Power terminals and an overload switch share a space at the front of a resistor, right below grids at up to 600 °C. Provide the wall that carries them and protects the cables. Make 1,000 a year.

Coordinates: x from mid-length, h from the floor, d from mid-depth (front negative).

- End walls at x ±240; M6 screws from outside at h 80 and 110, d -120, without access for nuts.
- Wall front face at d -136, 1.5 mm thick to suit the terminal insulators. Their spigots, 18 mm ±2%, pass at x ±120, h 137.
- Terminal block: M3 screws and nuts at x -76 and -44, h 135.
- Switch plate: M3 screws from the front at x -30 and 70, h 133. It needs a 40 x 50 opening centred at x 20, h 150.
- Live bars, 30 wide, rise at x ±120, d -206 to -208. Keep 10 mm away.
- Grids start at h 199; floor screen at h 64; front panel at d -240.

The wall must hold the terminals and also come between grids and cables, so I make both from one sheet. It is 1.5 mm galvanised steel, laser-cut and bent four times, 480 mm long and standing from h 66 to 185.

The top flange folds forward 100 mm as a heat shield over the cables. It ends 5.5 mm short of the front panel and stays 14 mm under the grids. Two notches, 54 mm wide, let the live bars through with 12 mm on each side and behind.

The end flanges reach back 26 mm and have 8.75 mm holes for M6 clinch nuts, since the screws come from outside. The bottom edge has a 12 mm stiffening lip.

Terminal holes are 18.6 mm, because a spigot fired 2% large measures 18.4. The switch plate's screws get holes for M3 clinch nuts, and the block has plain 3.4 mm holes. The 40 x 50 mm window has rounded corners.

The part in CadQuery (millimetres):

```python
"""Terminal rail. The back wall of the terminal space; its top flange is the heat shield between the grids and the cables.

The origin is on the wall's front face, at the brief's x 0, h 125.5, d -136.
Here x runs opposite to the brief's x, y runs up and z runs to the back.
"""

import math

import cadquery as cq

CLEAR = {3: 3.4, 6: 6.6, 8: 9, 10: 11, 12: 13}
CLINCH_HOLE = {3: 4.25, 6: 8.75}
MEDIUM = 1.5
CLIP = 5
BODY_W = 530
FLANGE = 25
INSIDE_X = BODY_W / 2 - FLANGE
RAIL_SCREW_H = (80, 110)
ROD_D = 170
LINK_W, LINK_T, LINK_REACH = 30, 2, 38
LIP = 12
GLAND_X = (-200, -60, 200)
RAIL_FROM, RAIL_TO, RAIL_TAB, RAIL_D, RAIL_SCREW_D = 66, 185, 26, -136, -120
RAIL_W, RAIL_MID = RAIL_TO - RAIL_FROM, (RAIL_FROM + RAIL_TO) / 2
SHIELD, SHIELD_GAP = 100, 12  # heat shield: the cables stay about 15 K over the inlet air, which leaves round the link bars
SHIELD_NOTCH = ROD_D + LINK_REACH - LINK_T - SHIELD_GAP + RAIL_D
TERMINAL_X, TERMINAL_H = 120, 137  # a lug 36 long stays 10 from the housing, however it is turned
SPIGOT_HOLE = 18.6
VANE_SCREW_X = 50
WINDOW, WINDOW_H = (40, 50), 150  # its width keeps the switch shut at rated duty in air of 50 C
SWITCH_X = 20
SWITCH_H = 133
BLOCK_X, BLOCK_H = GLAND_X[1], 135
BLOCK_PITCH = 32
BOTH = (-1, 1)


def flange(length, leg, t, clip):
    """A bend and its straight leg, rising from a sheet's edge on the x axis."""
    s = math.sqrt(0.5)
    return (
        cq.Workplane("YZ")
        .moveTo(0, 0)
        .threePointArc((2 * t * s, 2 * t * (1 - s)), (2 * t, 2 * t))
        .lineTo(2 * t, 2 * t + leg)
        .lineTo(t, 2 * t + leg)
        .lineTo(t, 2 * t)
        .threePointArc((t * s, t * (2 - s)), (0, t))
        .close()
        .extrude(length / 2, both=True)
        .edges("|Y and >Z")
        .chamfer(clip)
    )


def tray(length, width, t, ends, sides, away):
    """A sheet with four flanges and open corners, by its outside sizes; away is one at +y that turns the other way."""
    flat_l, flat_w = length - 4 * t, width - 4 * t
    folded = cq.Workplane().box(flat_l, flat_w, t, centered=(True, True, False))
    end = flange(flat_w, ends - 2 * t, t, CLIP).translate((0, flat_l / 2, 0))
    for a in (90, 270):
        folded = folded.union(end.rotate((0, 0, 0), (0, 0, 1), a))
    side = flange(flat_l, sides - 2 * t, t, CLIP).translate((0, flat_w / 2, 0))
    folded = folded.union(side.rotate((0, 0, 0), (0, 0, 1), 180))
    turned = flange(flat_l, away - 2 * t, t, CLIP).rotate((0, 0, 0), (0, 1, 0), 180)
    return folded.union(turned.translate((0, flat_w / 2, t)))


def rail_openings():
    """The holes in the rail's face and the vane's window, seen from the grids."""
    openings = (
        cq.Workplane(origin=(-SWITCH_X, WINDOW_H - RAIL_MID, 0))
        .box(*WINDOW, MEDIUM, centered=(True, True, False))
        .edges("|Z")
        .fillet(MEDIUM)
    )
    for dia, x, h, pitch in [(SPIGOT_HOLE, 0, TERMINAL_H, 2 * TERMINAL_X), (CLEAR[3], BLOCK_X, BLOCK_H, BLOCK_PITCH),
                             (CLINCH_HOLE[3], SWITCH_X, SWITCH_H, 2 * VANE_SCREW_X)]:
        openings = openings.union(
            cq.Workplane(origin=(-x, h - RAIL_MID, 0)).rarray(pitch, 1, 2, 1).circle(dia / 2).extrude(MEDIUM)
        )
    return openings


screw_holes = (
    cq.Workplane("YZ")
    .pushPoints([(h - RAIL_MID, RAIL_SCREW_D - RAIL_D) for h in RAIL_SCREW_H])
    .circle(CLINCH_HOLE[6] / 2)
    .extrude(INSIDE_X, both=True)
)
notches = (
    cq.Workplane(origin=(0, RAIL_W / 2, -SHIELD_NOTCH - SHIELD))
    .pushPoints([(s * TERMINAL_X, 0) for s in BOTH])
    .box(LINK_W + 2 * SHIELD_GAP, 2 * MEDIUM, SHIELD, centered=(True, True, False))
)

result = (
    tray(2 * INSIDE_X, RAIL_W, MEDIUM, RAIL_TAB, LIP, away=SHIELD)
    .cut(screw_holes)
    .cut(rail_openings())
    .cut(notches)
)
```
